The shaft of a servo motor, 9,000 rpm, 4 N m peak. Positions are in mm from the mounting face, plus to the front.

- Coupling or pulley: plain 9 k6 end, 0 to +20, with 150 N across it at +10 and an M3 centre thread.
- Lip seal for a 10 mm track: −0.3 to −7.3.
- Front bearing, 12 mm bore: −10 to −18, located at its rear.
- Six-pole arc magnets, 20.6 mm inside diameter: −37 to −117, 0.67 mWb a pole. A balance plate with a 16 mm bore, 3 mm thick, adjoins each end.
- Rear bearing, 10 mm bore: −140 to −148, located at its front.
- Sleeve and shim, 10 mm bore: to −163; they pass over the fitted key.
- Brake hub, 8 mm bore, opened to 10.2 mm for its first 2 mm from the shim, 1.0 N m, 2 x 2 x 8 key centred at −170: to −185.
- Resolver rotor, 8 mm bore: to −203, then washer and M6 nut, tightened to 3 N m.

Everything slides on from one end or the other, so diameters fall away from the 20.6 mm middle. The magnets sit directly on it: half a pole's flux through 10.3 x 80 mm of solid steel gives 0.4 T, so no separate core is needed.

I turn it from tempered 42CrMo4, which can be induction hardened under the seal lip, and grind the seats. Stress is low. The side load bends the 10 mm section at the front bearing with 3 N m, or 31 MPa, and peak torque puts 28 MPa into the 9 mm end.

A 15 mm collar locates the front bearing, a 12 mm waist the rear one. Behind it a 9.9 mm land centres sleeve and shim. The keyway is 1.2 mm deep, so the key's top stays 4.8 mm from the axis and a 10 mm bore passes over it.

The 8 mm seat ends 1.5 mm inside the resolver rotor, so the nut clamps the rotor and not the shaft's step.

The part in CadQuery (millimetres):

```python
"""Shaft."""

from math import radians, tan
import cadquery as cq

LEAD_IN = 0.5
PRESS = 0.04
PLATE = 7
HOUSING_L = 136
STEP_L = 7
RESOLVER_SEAT = 43
WALL_LIP = 2
STACK_AT = 37
STACK_L = 80
CORE_D = 20.6
BALANCE_BORE = 16
BALANCE_T = 3
END_D, END_L, END_CHAMFER, CENTRE_D, CENTRE_DEPTH = 9, 20, 1, 5.3, 9
TRACK_D, COLLAR_D, WAIST_D, TAIL_D, NUT_THREAD = 10, 15, 12, 8, 6
FRONT_BEARING, REAR_BEARING, FRONT_BEARING_AT = (12, 28, 8), (10, 26, 8), 10  # 6001 and 6000
JOURNAL = 0.006  # the middle of a k band, over the nominal size
LAND_END = 164
THREAD_L = 8
THREAD_RELIEF = (4.6, 1.6)
KEY, KEY_L, KEY_DEPTH, KEY_AT = 2, 8, 1.2, 170  # DIN 6885 A 2 x 2 x 8; sleeve and shim pass over it
RESOLVER_ROTOR_L = 18
JOINT_Z = -PLATE - HOUSING_L
WALL_Z = JOINT_Z - STEP_L
REAR_BEARING_Z = WALL_Z + WALL_LIP
RESOLVER_Z = JOINT_Z - RESOLVER_SEAT
ROTOR_SEAT_Z = RESOLVER_Z + 1
NUT_Z = ROTOR_SEAT_Z - RESOLVER_ROTOR_L
THREAD_Z = NUT_Z + 1.5
RETAINER_Z = REAR_BEARING_Z + REAR_BEARING[2]


def half_section(points):
    """An outline in (radius, z), to be revolved about Z."""
    return cq.Workplane("XZ").polyline(points).close()


def band(r0, r1, z0, z1):
    """A rectangle in (radius, z), to be revolved about Z."""
    return cq.Workplane("XZ").moveTo((r0 + r1) / 2, (z0 + z1) / 2).rect(r1 - r0, abs(z1 - z0))


def shaft_steps():
    """Diameter and rear end of each step, from the front."""
    return [(END_D + JOURNAL, 0), (TRACK_D, 0.5 - FRONT_BEARING_AT), (FRONT_BEARING[0] + JOURNAL, -FRONT_BEARING_AT - FRONT_BEARING[2]), (COLLAR_D, BALANCE_T + 1 - STACK_AT),
            (BALANCE_BORE + PRESS, -STACK_AT), (CORE_D, -STACK_AT - STACK_L), (BALANCE_BORE + PRESS, -STACK_AT - STACK_L - BALANCE_T - 1), (WAIST_D, RETAINER_Z),
            (REAR_BEARING[0] + JOURNAL, REAR_BEARING_Z), (REAR_BEARING[0] - 0.1, -LAND_END), (TAIL_D - 0.02, THREAD_Z), (NUT_THREAD, THREAD_Z - THREAD_L)]


def shaft_profile():
    """(radius, z) from the front end to the rear, with a lead-in at each step of more than 0.5 in diameter."""
    steps, points, start = shaft_steps(), [], END_L
    for k, (d, end) in enumerate(steps):
        before, after = steps[k - 1][0] if k else 0, steps[k + 1][0] if k + 1 < len(steps) else 0
        first = END_CHAMFER if k == 0 else 0.3 * (d - before > 0.5)
        last = (LEAD_IN if after == 0 else 0.3) * (d - after > 0.5)
        points += [(d / 2 - first, start), (d / 2, start - first)] if first else [(d / 2, start)]
        points += [(d / 2, end + last), (d / 2 - last, end)] if last else [(d / 2, end)]
        start = end
    return points


cone = (CENTRE_D - 3) / 2 / tan(radians(30))
shaft = half_section([(0, END_L), *shaft_profile(), (0, THREAD_Z - THREAD_L)]).revolve(360, (0, 0, 0), (0, 1, 0))

relief = band(THREAD_RELIEF[0] / 2, TRACK_D, THREAD_Z, THREAD_Z - THREAD_RELIEF[1]).revolve(360, (0, 0, 0), (0, 1, 0))

centre = half_section([
    (0, END_L), (CENTRE_D / 2, END_L), (1.5, END_L - cone), (1.5, END_L - CENTRE_DEPTH),
    (1.25, END_L - CENTRE_DEPTH), (1.25, END_L - CENTRE_DEPTH - 2), (0, END_L - CENTRE_DEPTH - 2.75),
]).revolve(360, (0, 0, 0), (0, 1, 0))

keyway = (
    cq.Workplane("XZ", origin=(0, TAIL_D / 2 - KEY_DEPTH, -KEY_AT))
    .slot2D(KEY_L, KEY, 90)
    .extrude(-KEY)
)

result = shaft.cut(relief).cut(centre).cut(keyway)
```
